This part is the floor and rear side of a freezer rack: it slides on a freezer shelf, carries three 6 N boxes and stops nine, each up to 136 × 136 × 53 mm, which gloved fingers push out again from behind. From the middle of its underside (x rearward, y along, z up, in mm), the open front is at x = -70, end walls stand at z = 0 with inner faces at y = ±206.75 and rear flanges touching x = 69, their bends starting at x = 67, dividers stand at y = ±69, and a cover at z = 167.5 has a lip at x = 69.5 reaching down to z = 163. Shelves centred at y = -138, 0 and 138, tops at z = 56.2 and 111.9, each have two tongues 10 wide and 0.5 thick, 80 apart, ending at x = 69.5; 2,000 racks a year are washed and autoclaved.

The rear side has 0.5 mm between the uprights' flanges and the cover's lip, so the whole part is one 0.5 mm sheet of 304 stainless, laser cut and bent three times. One sheet leaves no seam between floor and rear wall.

The rear wall rises to 166.5 mm. That is 1 mm short of the cover, with 3.5 mm behind its lip. The ends turn up 20 mm against the end walls to give lapped faces for spot welds, and stop 1 mm before those walls' bends. A 30° ramp at the front of each flap keeps a box from catching. It is ground after bending, since the laser cuts that edge square.

Nine windows of 100 × 34 mm, with 8 mm corners, let a finger push each box out. The twelve slots are 0.7 mm high, which sets the shelves' height. At 13 mm long they leave each tongue 1.5 mm either way for bending errors that add up along the rack.

The model, in FreeCAD:

```python
"""Bottom. Floor and rear wall. The rear wall stops the boxes; a finger pushes one out through its window.

Drawn upside down: the underside lies on z = 0, and the rear wall and flaps run toward -z.
Half a turn about the x axis brings it to the brief's axes.
"""

import FreeCAD as App
import Part
from FreeCAD import Vector
from math import radians, sqrt, tan

SHEET, WALL = 0.5, 1  # thickness of the case and of its end walls
WIDTH, HEIGHT = 140, 168
COLUMNS, ROWS = 3, 3
COLUMN_PITCH, ROW_PITCH = 138, 55.7  # cryobox bay: 136.5 wide, 54.6 to 55.6 high and 138 deep in the clear
LENGTH = COLUMNS * COLUMN_PITCH - SHEET + 2 * WALL
FRONT, REAR = -WIDTH / 2, WIDTH / 2
EDGE = FRONT + 1.5  # where the shelves, the bottom's flaps and the dividers' feet start
BACK = REAR - 2 * SHEET  # inner face of the rear wall
FLAP = 20  # the bottom's upturned ends
CORNER_R = 1  # tips of flanges
RELIEF = 1  # a flange ends this far from a corner
LEAD_IN = 30  # degrees: the ramp at the front of each flange that a box slides onto
RAMP_L = 2 * SHEET / tan(radians(LEAD_IN))  # it runs through the bend
WINDOW_L, WINDOW_H, WINDOW_R = 100, 34, 8
TONGUE_W, TONGUE_PITCH = 10, 80  # two tongues of each shelf sit in slots of the rear wall
SLOT_L, SLOT_W = TONGUE_W + 3, SHEET + 0.2  # a slot sets only the shelf's height; the uprights place it along the rack
COLUMN_Y = [(i - (COLUMNS - 1) / 2) * COLUMN_PITCH for i in range(COLUMNS)]
SHELF_Z = [i * ROW_PITCH + SHEET for i in range(1, ROWS)]
TONGUE_Y = [-TONGUE_PITCH / 2, TONGUE_PITCH / 2]
WINDOWS = [(y, HEIGHT / 2 + (i - (ROWS - 1) / 2) * ROW_PITCH) for i in range(ROWS) for y in COLUMN_Y]
SLOTS = [(y + tongue, z - SHEET / 2) for z in SHELF_Z for y in COLUMN_Y for tongue in TONGUE_Y]
FLOOR_END = LENGTH / 2 - WALL - 2 * SHEET
FLANGE_END = BACK - 2 * WALL - RELIEF  # clear of the rear flanges' bends
BOTTOM_PANEL = (FRONT, -FLOOR_END, BACK - SHEET, FLOOR_END)
FLAPS = [(side, EDGE, FLANGE_END, FLAP) for side in ("-y", "+y")]
BOTTOM_FLANGES = [*FLAPS, ("+x", RELIEF - FLOOR_END, FLOOR_END - RELIEF, HEIGHT - 3 * SHEET)]


def flange_root(panel, side, low, high):
    """The two ends of a flange's root on the panel's edge, and the direction out of the panel."""
    x0, y0, x1, y1 = panel
    ends = {"+x": [(x1, high), (x1, low)], "-x": [(x0, low), (x0, high)],
            "+y": [(low, y1), (high, y1)], "-y": [(high, y0), (low, y0)]}
    start, end = [Vector(x, y, 0) for x, y in ends[side]]
    return start, end, Vector(0, 0, 1).cross(end - start).normalize()


def flange_solid(panel, side, low, high, depth, t):
    """A flange with its bend, hanging from the panel's edge, its tips rounded."""
    start, end, out = flange_root(panel, side, low, high)

    def point(u, z):
        return start + out * u + Vector(0, 0, z)

    mid = sqrt(0.5)  # halfway round the bend
    profile = Part.Wire([
        Part.LineSegment(point(0, 0), point(0, -t)).toShape(),
        Part.Arc(point(0, -t), point(t * mid, t * mid - 2 * t), point(t, -2 * t)).toShape(),
        Part.LineSegment(point(t, -2 * t), point(t, -depth)).toShape(),
        Part.LineSegment(point(t, -depth), point(2 * t, -depth)).toShape(),
        Part.LineSegment(point(2 * t, -depth), point(2 * t, -2 * t)).toShape(),
        Part.Arc(point(2 * t, -2 * t), point(2 * t * mid, 2 * t * mid - 2 * t), point(0, 0)).toShape(),
    ])
    flange = Part.Face(profile).extrude(end - start)
    tips = [e for e in flange.Edges
            if e.Length < 2 * t and all(abs(v.Z + depth) < 1e-6 for v in e.Vertexes)]
    return flange.makeFillet(CORNER_R, tips)


def flanged_panel(panel, flanges, t, led_in=()):
    """led_in: the flanges whose front end is ramped, so that a box rides onto them from the sheet they are welded to."""
    x0, y0, x1, y1 = panel
    sheet = Part.makeBox(x1 - x0, y1 - y0, t, Vector(x0, y0, -t))
    sheet = sheet.multiFuse([flange_solid(panel, *flange, t) for flange in flanges]).removeSplitter()
    for side, low, high, depth in led_in:
        root, _, out = flange_root(panel, side, low, high)
        corners = [Vector(low, root.y, -t), Vector(low + RAMP_L, root.y, -t),
                   Vector(low, root.y + 2 * t * out.y, -t)]
        ramp = Part.Face(Part.makePolygon(corners + corners[:1]))
        sheet = sheet.cut(ramp.extrude(Vector(0, 0, -depth)))
    return sheet


def wall_opening(y, z, length, height):
    """A block through the rear wall, centred z from the floor's underside."""
    return Part.makeBox(SHEET, length, height, Vector(BACK, y - length / 2, -z - height / 2))


openings = []
for y, z in WINDOWS:
    window = wall_opening(y, z, WINDOW_L, WINDOW_H)
    corners = [e for e in window.Edges if e.BoundBox.XLength > SHEET / 2]
    openings.append(window.makeFillet(WINDOW_R, corners))
for y, z in SLOTS:
    openings.append(wall_opening(y, z, SLOT_L, SLOT_W))

bottom = flanged_panel(BOTTOM_PANEL, BOTTOM_FLANGES, SHEET, FLAPS).cut(openings)

result = bottom.removeSplitter()
Part.show(result)
```
